This part carries the hand-turned focus wheel of a camera stabiliser and shows its angle to a magnetic sensor. Distances run along the axis from the sensor-side face of the bearings, positive toward the wheel.
- Two 686 bearings (6 × 13 × 5, inner ring 8.2 mm outside) stand side by side from 0 to 10.
- The wheel's hub starts at 10. Its 6.06 mm hole ends at 18.2; from 14.6 on it is D-shaped, with the flat 2.43 mm from the axis. An M3 × 6 screw, its head seated at 19.5, must draw the hub against the bearings.
- A disc magnet, 6 × 2.5 mm, must turn with the wheel, its outer face at −7.0. The sensor's board is at −8.5. The field must not be drawn away.
- Load: 20 N mm of drag, and 20 N of finger push across the axis at 18.
- Sweaty hands; 20,000 a year.

The bearings fix the diameter at 6 mm. Strength doesn't: 20 N acting 8 mm beyond the outer bearing gives 160 N mm, or 8 MPa.

I turn it from 303 stainless. It cuts freely, resists sweat and is practically non-magnetic, so the magnet's field reaches the sensor.

A head of 8 mm bears on the inner ring and stays clear of the outer one. It is 4.5 mm thick, which puts the bonded magnet's outer face at −7.0. The shank ends at 17.7, short of the hole's end, and its flat starts at 14.0, so that the M3 screw clamps hub, both inner rings and head solid instead of bottoming on the shaft. Each bearing may be 0.12 mm narrow, 0.24 mm for the two, and the hub must be free to follow. With the shank's end at 18 and the flat from 14.5, it would have only 0.2 mm to go at the shank's end, and less than 0.1 mm at the step where the flat starts. Here it has at least 0.5 mm at both places, and the narrowest bearings still leave over 0.2 mm.

The thread is 6 mm deep and the screw uses 4.2. A milled flat, 2.4 mm from the axis over the last 3.7 mm, takes the turning load and leaves 0.9 mm of wall beside the thread.

CAD program (FreeCAD, mm):

```python
"""Wheel shaft. z points toward the wheel; the sensor-side face of the bearings lies at z = -2, so the brief's distances are z + 2."""

import FreeCAD as App
import Part
from FreeCAD import Vector

QUARTER = 6.35                          # 1/4-20 UNC
PITCH = {2: 0.4, 2.5: 0.45, 3: 0.5, 4: 0.7, 6: 1, QUARTER: 1.27}
TAP_DRILL = {2: 1.6, 2.5: 2.05, 3: 2.5, 4: 3.3, 6: 5, QUARTER: 5.1}
WHEEL_X = -27
WHEEL_SEAT = (-35, -25)
WHEEL_BEARING = (6, 13, 5)


def turned(points):
    """An outline in radius and z, revolved."""
    corners = [Vector(r, 0, z) for r, z in points]
    face = Part.Face(Part.makePolygon(corners + corners[:1]))
    return face.revolve(Vector(0, 0, 0), Vector(0, 0, 1), 360)


def tapped(end, d, depth):
    """The cutter for a blind tapped hole, down from z = end. Threads stand at their major diameter; blind ones keep the tap drill's lead."""
    r = d / 2
    core, deep = TAP_DRILL[d] / 2, depth + 2 * PITCH[d]
    return turned([(0, end + 0.3), (r, end + 0.3), (r, end - depth), (core, end - depth),
                   (core, end - deep), (0, end - deep - 0.6 * core)])


# The flat's step and the shank's end stay 0.5 clear of the wheel's hub, as the two bearings may be 0.24 narrow
WHEEL_FLAT = 12
WHEEL_SHAFT_END, WHEEL_FLAT_X, WHEEL_HEAD = 15.7, 2.4, (WHEEL_X - WHEEL_SEAT[1] - 4.5, WHEEL_X - WHEEL_SEAT[1])


def wheel_shaft_outline():
    r = WHEEL_BEARING[0] / 2
    return [(r - 0.3, WHEEL_SHAFT_END), (r, WHEEL_SHAFT_END - 0.3), (r, WHEEL_HEAD[1]), (4, WHEEL_HEAD[1]), (4, WHEEL_HEAD[0])]


shaft = turned([(0, WHEEL_SHAFT_END), *wheel_shaft_outline(), (0, WHEEL_HEAD[0])])
shaft = shaft.cut(Part.makeBox(3, 8, 6, Vector(WHEEL_FLAT_X, -4, WHEEL_FLAT)))
shaft = shaft.cut(tapped(WHEEL_SHAFT_END, 3, 6))

result = shaft
Part.show(result)
```
